Design the plate that holds a solenoid's guide tube in the plastic pilot housing of an air valve.

- Datum: the tube's axis on the housing's front face, seen from the front, x to the right and y up.
- The tube, 8.9 mm outside, passes forward through the plate. Its flange, 13.8 mm across, lies flush in the housing over an O-ring that is squeezed by 0.25 mm.
- Two M3 screws at (-13.5, 7.2) and (13.5, -7.2) run through plate and housing into the valve body.
- A loose 1.5 mm pin at (11, -4.1) must stay in its hole.
- The coil stands flat on the plate's front face and overlaps both screws.
- Room: 35 mm wide, 22 mm high.
- Load: air at 8 bar on the 11.6 mm seal recess pushes the flange forward with 85 N, even without the coil. The coil's nut adds 310 N, which the coil presses back.
- Splashing water, -10 to 50 °C.
- Yearly need: 20,000.

Air tries to lift the flange midway between two screws that stand 30.6 mm apart, so the plate works as a short beam. Taken as a central load, 85 × 30.6 / 4 = 650 Nmm. Across the tube hole 15.4 mm of width remains, and at 1.5 mm thickness the stress is 650 / 5.8 = 112 MPa, about a third of the yield of S355. The middle bows by about 0.06 mm. A 1 mm sheet would bow by 0.19 mm and take most of the O-ring's 0.25 mm squeeze. The nut's 310 N squeezes the plate between flange and coil and does not bend it, but only where the coil sits flat. If the coil stands on proud screw heads, the nut's pull bends the plate too: 395 × 30.6 / 4 = 3,020 Nmm gives about 520 MPa, above the yield of 355 MPa, and a bow of about 0.26 mm takes all of the O-ring's squeeze.

A flat outline with three holes suits stamping at 20,000 a year. The countersinks are drilled afterwards, and zinc protects the steel from splashes.

The 9.1 mm hole clears the tube by 0.1 mm all round and leaves 2.35 mm of plate over the flange's rim. The countersinks are 6.3 mm across so that the coil sits flat. A standard M3 countersunk head is up to 1.65 mm high. A countersink of 5.6 mm, which matches only the head's outside diameter, takes just 1.3 mm of that, and the head stands up to 0.35 mm proud. At 6.3 mm the heads sit flush, and 0.15 mm of straight hole is left below. The last 0.15 mm of the tallest head's cone, 3.3 mm across and less, dips into the housing's screw hole.  At 34.2 × 21.6 mm the plate stays inside the room and covers the pin's hole.

CAD program (build123d, mm):

```python
"""Fixing plate."""

from build123d import *

CUT = Mode.SUBTRACT
PLATE_T = 1.5
END_SCREWS = [(13.5, 7.2), (-13.5, -7.2)]
PLATE_W, PLATE_H, PLATE_R, PLATE_HOLE, SCREW_HOLE, SINK = 34.2, 21.6, 1.5, 9.1, 3.6, 6.3  # the sink takes M3 heads flush under the coil

with BuildPart() as plate:
    with BuildSketch():
        RectangleRounded(PLATE_W, PLATE_H, PLATE_R)
        Circle(PLATE_HOLE / 2, mode=CUT)
    extrude(amount=PLATE_T)
    with Locations(*[(-y, z, PLATE_T) for y, z in END_SCREWS]):
        CounterSinkHole(SCREW_HOLE / 2, SINK / 2, counter_sink_angle=90)

result = plate.part
```
